- Insulates the coils of a 200 V motor from one slot of the steel stator core. Windings run hot enough for class F.
- The slot, measured from the motor's axis along its middle line: mouth 2.6 mm wide up to 22.3; 5.5 wide at 23.0; 11.0 wide at 33.2; bottom a shallow vee ending at 34.7. Corner radii 0.5 mm, but 0.3 mm on the two corners where the mouth opens into the slot.
- The core is 45 mm long. At each end the coil turns over plastic bridges 2 mm high, beside which the insulation must carry on past the steel edge.
- Wire 0.79 mm thick is laid through the mouth by a needle; keep at least 1.5 mm open.
- The coils take all the space they can get.
- Quantity: 720,000 a year.

Copper wants the slot's space, so the insulation must be thin, yet survive a needle laying wire against it. I take PET film faced with aramid paper for class F, 0.25 mm in all.

It comes off a reel slit to width, is folded five times over a hot former and cut off, so there is no mould and next to no waste. The five folds follow the slot's corners: one in the bottom's vee, one at each tooth root and one at each tooth neck.

The last folds form lips over the backs of the tooth tips. They pass the steel corner by 0.3 mm, so the wire never meets a bare edge, and leave 1.8 mm open for the needle.

At 47.4 mm the liner stands 1.2 mm out of the core at each end. That covers the steel edge and stays below the top of the 2 mm bridges.

The part in CadQuery (millimetres):

```python
"""Slot liner."""

import math
import cadquery as cq

STATOR_BORE = 43
STACK_L = 45
SLOTS = 12
SLOT_ANGLE = 360 / SLOTS
TOOTH_W, TOOTH_NECK, TOOTH_ROOT = 6.6, 22.9, 33.5
SLOT_OPENING, TOOTH_TIP, SLOT_R = 2.6, 0.8, 0.5
LINER_T, LINER_PROUD, LINER_LIP = 0.25, 1.2, 0.3  # LINER_LIP: how far it passes the shoe's corner


def polar(radius, angle):
    return radius * math.cos(math.radians(angle)), radius * math.sin(math.radians(angle))


def turned(corners, angle):
    """Corners (x, y) turned about the origin."""
    c, s = polar(1, angle)
    return [(x * c - y * s, x * s + y * c) for x, y in corners]


def slot_side(inset=0):
    """A slot's corners on one side of its middle line, which is the x axis: the shoe's corner, the tooth's neck and root, and the slot's bottom; inset moves them into the slot."""
    flank, half = TOOTH_W / 2 + inset, SLOT_ANGLE / 2
    shoe = cq.Vector(*turned([(STATOR_BORE / 2 + TOOTH_TIP, -SLOT_OPENING / 2)], half)[0])
    back = (shoe - cq.Vector(TOOTH_NECK, TOOTH_W / 2)).normalized()
    shoe = shoe + cq.Vector(back.y, -back.x) * inset
    neck = shoe - back * ((shoe.y - flank) / back.y)
    return [*turned([(shoe.x, shoe.y), (neck.x, flank), (TOOTH_ROOT - inset, flank)], -half), ((TOOTH_ROOT - inset) / math.cos(math.radians(half)), 0)]


def both_sides(side):
    """Corners up to one on the x axis, and their mirror images back."""
    return [*side, *[(x, -y) for x, y in side[-2::-1]]]


LINER_L = STACK_L + 2 * LINER_PROUD


def liner_side(inset):
    """The corners along one face of the liner, from lip to lip."""
    shoe, *bends = slot_side(inset)
    lip = cq.Vector(*shoe) + (cq.Vector(*shoe) - cq.Vector(*bends[0])).normalized() * LINER_LIP
    return both_sides([(lip.x, lip.y), *bends])


def make_slot_liner():
    """Folded film over one slot's bottom, both flanks and the backs of both shoes."""
    outer, inner = liner_side(0), liner_side(LINER_T)
    liner = cq.Workplane("XY").polyline([*outer, *inner[::-1]]).close().extrude(LINER_L)
    for corners, radius in ((inner, SLOT_R - LINER_T), (outer, SLOT_R)):
        bends = corners[1:-1]
        liner = (
            liner.edges("|Z")
            .filter(lambda e: any(math.dist(e.Center().toTuple()[:2], bend) < 1e-4 for bend in bends))
            .fillet(radius)
        )
    return liner


result = make_slot_liner()
```
